Two lamps on a plate light the view of a sewer camera, and something has to hold that plate on the camera's smooth 76 mm stainless tube. The plate has two 5.5 mm holes, 29.5 mm either side of the tube's axis and 35 mm above it. The lamps weigh about 0.1 kg each, and a guard rod that is knocked inward can push the plate toward the tube with 85 N. The tube is a pressure housing and may not be drilled or welded. Crews slide the lamps along it to adjust them, with one key. Guard rods leave 70 mm of radius free. We make 20 a year, for use under water.

Since the tube must stay whole, the lamps are held by friction: a slit ring that one screw draws tight. Its outline is flat, so it is laser-cut from 12 mm 6061-T6, then drilled, tapped and anodised.

The bore is 76.2 mm, which slides on the tube. Closing it to 76 mm uses about 0.6 mm of the 2 mm slit, so the slit never bottoms. The ring is 7.9 mm thick.

Below, a 22 mm wide ear reaches 58 mm from the axis. An M5 screw crosses the slit at 52 mm, through a clearance hole on one side into a thread on the other, so there is no loose nut.

The plate's two M5 threads sit 45.8 mm from the axis, right at the ring's edge. Round bosses of 6 mm radius give them metal all round, and everything stays well inside the guard rods.

The model, in CadQuery:

```python
"""Lamp collar. Slit below; a screw across the slit draws it onto the tube."""

import math

import cadquery as cq

CLEAR = {1.6: 1.8, 3: 3.4, 5: 5.5, 6: 6.6, 8: 9, 12: 13}  # clearance holes
LAMP_SCREWS = ((-29.5, 35), (29.5, 35))
COLLAR_R, COLLAR_BORE, COLLAR_T, COLLAR_BOSS = 46, 76.2, 12, 6
COLLAR_EAR, COLLAR_EAR_W, COLLAR_SLIT, COLLAR_SCREW = 58, 22, 2, 52


def is_corner(edge):
    """Ends of the ear, and where the ear and the bosses meet the round."""
    c = edge.Center()
    on_round = abs(math.hypot(c.x, c.y) - COLLAR_R) < 0.01 and abs(c.y) > 1
    return on_round or c.y < 0.01 - COLLAR_EAR


def collar_body():
    bosses = cq.Workplane("XY").pushPoints(LAMP_SCREWS).circle(COLLAR_BOSS).extrude(COLLAR_T)
    ear = (
        cq.Workplane("XY")
        .center(0, -COLLAR_EAR / 2)
        .rect(COLLAR_EAR_W, COLLAR_EAR)
        .extrude(COLLAR_T)
    )
    slit = (
        cq.Workplane("XY")
        .center(0, -COLLAR_EAR)
        .rect(COLLAR_SLIT, 2 * COLLAR_EAR)
        .extrude(COLLAR_T)
    )
    bore = cq.Workplane("XY").circle(COLLAR_BORE / 2).extrude(COLLAR_T)
    return (
        cq.Workplane("XY")
        .circle(COLLAR_R)
        .extrude(COLLAR_T)
        .union(bosses)
        .union(ear)
        .edges("|Z")
        .filter(is_corner)
        .fillet(2)
        .cut(bore)
        .cut(slit)
    )


lamp_holes = cq.Workplane("XY").pushPoints(LAMP_SCREWS).circle(2.5).extrude(COLLAR_T)
across = cq.Workplane("YZ", origin=(0, -COLLAR_SCREW, COLLAR_T / 2))
clearance_hole = across.circle(CLEAR[5] / 2).extrude(COLLAR_EAR_W)
screw_hole = across.circle(2.5).extrude(-COLLAR_EAR_W)

result = collar_body().cut(lamp_holes).cut(clearance_hole).cut(screw_hole)
```
